The main spindle of a wafer polisher turns in this part, which hangs in the machine's deck. Heights are from its seat on the deck.

- Deck: a 290 mm bore, through which the part is lowered, and eight M12 threads on a 340 mm circle in a 384 mm recess.
- Taper bearing cups: one 180 mm across and 29 mm wide, underside at −6 mm, on a 1.2 mm baffle; one 160 mm across and 26 mm wide, top at −209 mm. They are pressed toward each other.
- Seal cap at 31 mm: register 191.85 mm, 5 mm deep; six M8 screws on a 210 mm circle.
- Reducer flange at −269 mm: register 159.92 mm, 5 mm high; six M10 threads on a 252 mm circle, screwed from above.
- Load: 3,340 N plus a 230 kg rotor, or 834 N at 270 mm radius; 320 N m from the reducer.
- Grease comes from the front.
- 40 a year.

Two bearings must be held stiffly by a body that passes through a 290 mm hole. I sand-cast it in grey iron GJL-300, which suits 40 a year. It is then stress-relieved and turned, and both cup seats are ground in one holding so that they share an axis. Each seat has an undercut at its shoulder, 3 mm wide and 0.3 mm deep, for the wheel's edge. A plain corner would keep the wheel's rounding, and the square-edged baffle, with only 0.13 mm of play around it in the upper seat, wouldn't lie flat on its shoulder. In the undercut it has 0.43 mm, and its bore clears the spindle by 0.49 mm, so it is centred before the cup is pressed in.

The cups' middles are 230 mm apart. One loaded head gives 834 × 0.27 = 225 N m, so each bearing takes 225 / 0.23 = 980 N from it. The seats are 0.04 mm tight.

The 280 mm foot and the six ribs clear the hole by 5 mm. The ribs taper toward the foot, so the M10 screws can be entered from above. A 289.96 mm spigot centres the body in the deck, and a flange of 380 × 25 mm carries it.

The upper grease port feeds a 5 mm drilling that ends above its bearing. The lower one opens between the bearings, and a relief port lies below them.

The part in FreeCAD (millimetres):

```python
"""Spindle housing. z = 0 is the foot's underside, 269 mm below the seat on the deck, and the front is -Y. The constants give heights from the machine's floor."""

import math
import FreeCAD as App
import Part
from FreeCAD import Vector

CLEAR = {3: 3.4, 4: 4.5, 5: 5.5, 6: 6.6, 8: 9, 10: 11, 12: 13.5}
SPIGOT = 5
PLAY = 0.04
DECK = 1020
GRIP = 0.02  # half the interference of a bearing's cup
UNDERCUT_W, UNDERCUT_DEEP = 3, 0.3  # room for the grinding wheel's edge at each cup's shoulder
SPINDLE_SEAT = DECK - 1
HOUSING_Z = 750
HOUSING_TOP = 1050
DECK_BORE = 290
HOUSING_BOLT_R, CAP_BOLT_R, REDUCER_BOLT_R = 170, 105, 126
HOUSING_D, HOUSING_CORES, HOUSING_RIBS, HOUSING_RIB_T, HOUSING_RIB_R, HOUSING_SPIGOT, HOUSING_CONE = 210, (144, 164), 6, 16, 140, 14, 40
HOUSING_FLANGE_D, HOUSING_FLANGE_T, HOUSING_FOOT_D, HOUSING_FOOT_T, HOUSING_HEEL_D, SPOT_FACE = 380, 25, 280, 20, 230, 2
GREASE_THREAD, GREASE_ZS, GREASE_ANGLE, GREASE_WAY, GREASE_REACHES = (8, 1), (845, 960), 270, 6, (23, 15, 60)  # lower nipple, upper nipple, relief valve
GREASE_RISER, GREASE_RISER_D, GREASE_POCKET_D, GREASE_RELIEF_Z = (92, 100), 5, 12, 761  # a drilling between these radii takes the upper nipple's grease over its bearing
BAFFLE_T = 1.21
CAP_D = 240
CAP_SPIGOT_D = 192
CAP_THREAD = 20
LOWER_CUP = 810
PORT_DEEP = 9
UPPER_TAPER_OD, UPPER_TAPER_T = 180, 37
LOWER_TAPER_OD = 160

Z = Vector(0, 0, 1)


def circle_of(radius, count, start=0):
    return [(radius * math.cos(a), radius * math.sin(a)) for a in (math.radians(start + 360 * k / count) for k in range(count))]


def drillings(points, z, d, depth):
    """Upright cylinders that stand on z."""
    return [Part.makeCylinder(d / 2, depth, Vector(x, y, z)) for x, y in points]


def outline(points):
    """A closed outline in the XZ plane through (x, z) or (x, z, corner radius)."""
    corners = [Vector(p[0], 0, p[1]) for p in points]
    edges, ends = [], []
    for k, corner in enumerate(corners):
        start = end = corner
        arc = None
        if len(points[k]) == 3:
            radius = points[k][2]
            back = (corners[k - 1] - corner).normalize()
            ahead = (corners[(k + 1) % len(corners)] - corner).normalize()
            half = back.getAngle(ahead) / 2
            start = corner + back * (radius / math.tan(half))
            end = corner + ahead * (radius / math.tan(half))
            middle = corner + (back + ahead).normalize() * (radius / math.sin(half) - radius)
            arc = Part.Arc(start, middle, end).toShape()
        if ends:
            edges.append(Part.LineSegment(ends[-1], start).toShape())
        if arc:
            edges.append(arc)
        ends += [start, end]
    edges.append(Part.LineSegment(ends[-1], ends[0]).toShape())
    return Part.Face(Part.Wire(edges))


def steps(z, *lengths, zero=0):
    """A stepped shaft or bore from z upward: (diameter, z at which it ends), ..., counted from zero."""
    points = [(0, z - zero)]
    for d, end in lengths:
        points += [(d / 2, z - zero), (d / 2, end - zero)]
        z = end
    return outline(points + [(0, z - zero)]).revolve(Vector(0, 0, 0), Z, 360)


def radial(angle, radius, z):
    """A placement that faces outward on a cylinder about z."""
    way = Vector(math.cos(math.radians(angle)), math.sin(math.radians(angle)), 0)
    return App.Placement(way * radius + Vector(0, 0, z), App.Rotation(Z, way))


HOUSING_SCREWS = circle_of(HOUSING_BOLT_R, 8, 22.5)
CAP_SCREWS = circle_of(CAP_BOLT_R, 6)
FOOT_SCREWS = circle_of(REDUCER_BOLT_R, 6)
GREASE_PORTS = [radial(GREASE_ANGLE, HOUSING_D / 2 - SPOT_FACE, z - HOUSING_Z) for z in GREASE_ZS]
RELIEF_PORT = radial(GREASE_ANGLE, HOUSING_FOOT_D / 2 - SPOT_FACE, GREASE_RELIEF_Z - HOUSING_Z)
RISER_FOOT, RISER_HEAD = (radial(GREASE_ANGLE, r, z - HOUSING_Z).Base for r, z in zip(GREASE_RISER, (GREASE_ZS[1] - GREASE_WAY, HOUSING_TOP)))


def port_hole(port, size, bore, reach):
    """A tapped port with its spot face, and the drilling behind it."""
    hole = steps(-reach, (bore, -PORT_DEEP), (size[0], 0), (round(size[0]) + 7, 3))
    return hole.transformed(port.toMatrix())


def housing_body(foot, head):
    """The ribbed waist, which stays as cast, between these half sections of foot and head."""
    heel, seat, wall = HOUSING_FOOT_T + SPOT_FACE, SPINDLE_SEAT - HOUSING_Z, HOUSING_D / 2
    body = outline([*foot, (wall, heel, 6), (wall, seat - HOUSING_CONE, 10), ((DECK_BORE - PLAY) / 2, seat - HOUSING_SPIGOT), *head]).revolve(Vector(0, 0, 0), Z, 360)
    rib = outline([(wall - 1, 2 * heel), (HOUSING_RIB_R, seat - HOUSING_SPIGOT), (wall - 1, seat - HOUSING_SPIGOT)])
    rib = rib.translated(Vector(0, -HOUSING_RIB_T / 2, 0)).extrude(Vector(0, HOUSING_RIB_T, 0))
    ribs = [rib.rotated(Vector(0, 0, 0), Z, 360 * k / HOUSING_RIBS) for k in range(HOUSING_RIBS)]
    return body.fuse(ribs).removeSplitter()


seat, top, flange = SPINDLE_SEAT - HOUSING_Z, HOUSING_TOP - HOUSING_Z, HOUSING_FLANGE_D / 2
housing = housing_body([(0, 0), (HOUSING_FOOT_D / 2, 0), (HOUSING_FOOT_D / 2, HOUSING_FOOT_T), (HOUSING_HEEL_D / 2, HOUSING_FOOT_T), (HOUSING_HEEL_D / 2, HOUSING_FOOT_T + SPOT_FACE)],
                       [((DECK_BORE - PLAY) / 2, seat), (flange, seat), (flange, seat + HOUSING_FLANGE_T), (CAP_D / 2, seat + HOUSING_FLANGE_T, 3), (CAP_D / 2, top), (0, top)])
lower, upper, shoulder = LOWER_TAPER_OD - 2 * GRIP, UPPER_TAPER_OD - 2 * GRIP, HOUSING_TOP - UPPER_TAPER_T - BAFFLE_T
housing = housing.cut(steps(HOUSING_Z, (lower, LOWER_CUP - UNDERCUT_W), (lower + 2 * UNDERCUT_DEEP, LOWER_CUP), (HOUSING_CORES[0], LOWER_CUP + HOUSING_FOOT_T), (HOUSING_CORES[1], shoulder),
                            (upper + 2 * UNDERCUT_DEEP, shoulder + UNDERCUT_W), (upper, HOUSING_TOP - SPIGOT - 1), (CAP_SPIGOT_D, HOUSING_TOP), zero=HOUSING_Z))
housing = housing.cut(drillings(HOUSING_SCREWS, seat, CLEAR[12], HOUSING_FLANGE_T))
housing = housing.cut(drillings(CAP_SCREWS, top - CAP_THREAD, 8, CAP_THREAD))
housing = housing.cut(drillings(FOOT_SCREWS, 0, CLEAR[10], HOUSING_FOOT_T))
housing = housing.cut([port_hole(port, GREASE_THREAD, GREASE_WAY, reach) for port, reach in zip((*GREASE_PORTS, RELIEF_PORT), GREASE_REACHES)])
riser = RISER_HEAD - RISER_FOOT
housing = housing.cut(Part.makeCylinder(GREASE_RISER_D / 2, riser.Length, RISER_FOOT, riser))
housing = housing.cut(Part.makeCylinder(GREASE_POCKET_D / 2, SPIGOT + 1, RISER_HEAD - Vector(0, 0, SPIGOT + 1)))  # it opens under the seal cap's spigot

result = housing.removeSplitter()
Part.show(result)
```
